- Function: the falling-object guard over the cab roof of a 1:14 demolition excavator. One per machine, 100 a year.
- Datum: the cab's rear face and centre-line. The cab is 74 mm wide.
- Front support: the level tops of nine upright bars, each 2 mm thick, at 8.4 mm pitch about the centre. They lie 121 to 125.4 mm ahead.
- Side supports: two rails 2 mm thick, 33 mm each side of centre, from 28 to 113 mm ahead. Their tops are level with the bars.
- A beacon with a 9 mm base and a 3 mm stub stands 80 mm ahead and 28 mm left.
- The cab roof below is closed sheet steel. The guard should still look as open as a full-size one, which leaves the driver a view upward.
- Load: small rubble, and a thumb pressing with 30 N anywhere.
- Outdoors, wet and dusty.

All the supports end at one level, so the guard can be a flat plate. I laser-cut it from 2 mm stainless 304; no bend or tool is needed, and chipped paint will not lead to rust.

The plate is 134 x 74 mm. It covers the cab's full width and reaches 128 mm ahead, just past the tops of the front bars.

Twelve slots of 6 x 52 mm give the open look and leave 4 mm bars between them. A 30 N thumb in the middle of one bar gives 30 × 52 / 4 = 390 N·mm, or 146 MPa if its ends are taken as free, below the yield of 304. The rear edge is worse off, as it stands 34 mm behind the rails. A thumb on its right corner, with its middle 5 mm in from the edge, bends the 7 mm border beside the slots with 30 × 29 = 870 N·mm. That is 186 MPa if this border bears it alone, still below the yield of about 205 MPa.

The slots sit off centre. On the right a 7 mm border covers the rail. On the left the border is 15 mm, which carries the other rail and the beacon, whose base clears the slots by 1.5 mm. A 3.2 mm hole takes its stub.

CAD program (CadQuery, mm):

```python
"""Roof guard. x runs forward, with the cab's rear face at x = 42; y runs left from the cab's centre-line; z runs up, with the supports' tops at z = 256."""

import cadquery as cq

CAB_HALF = 37
GUARD_TOP = 259
BEACON = (122, 28)


def make_roof_guard():
    plate = (
        cq.Workplane("XY", origin=(0, 0, GUARD_TOP - 3))
        .moveTo((36 + 170) / 2, 0)
        .rect(170 - 36, 2 * CAB_HALF)
        .extrude(2)
        .edges("|Z")
        .fillet(3)
    )
    slots = (
        cq.Workplane("XY", origin=(0, 0, 250))
        .pushPoints([(x + 3, (-30 + 22) / 2) for x in range(48, 160, 10)])
        .rect(6, 22 + 30)
        .extrude(12)
        .edges("|Z")
        .fillet(1)
    )
    return (
        plate.cut(slots)
        .faces(">Z")
        .workplane(origin=(0, 0, GUARD_TOP - 1))
        .pushPoints([BEACON])
        .hole(3.2)
    )


result = make_roof_guard()
```
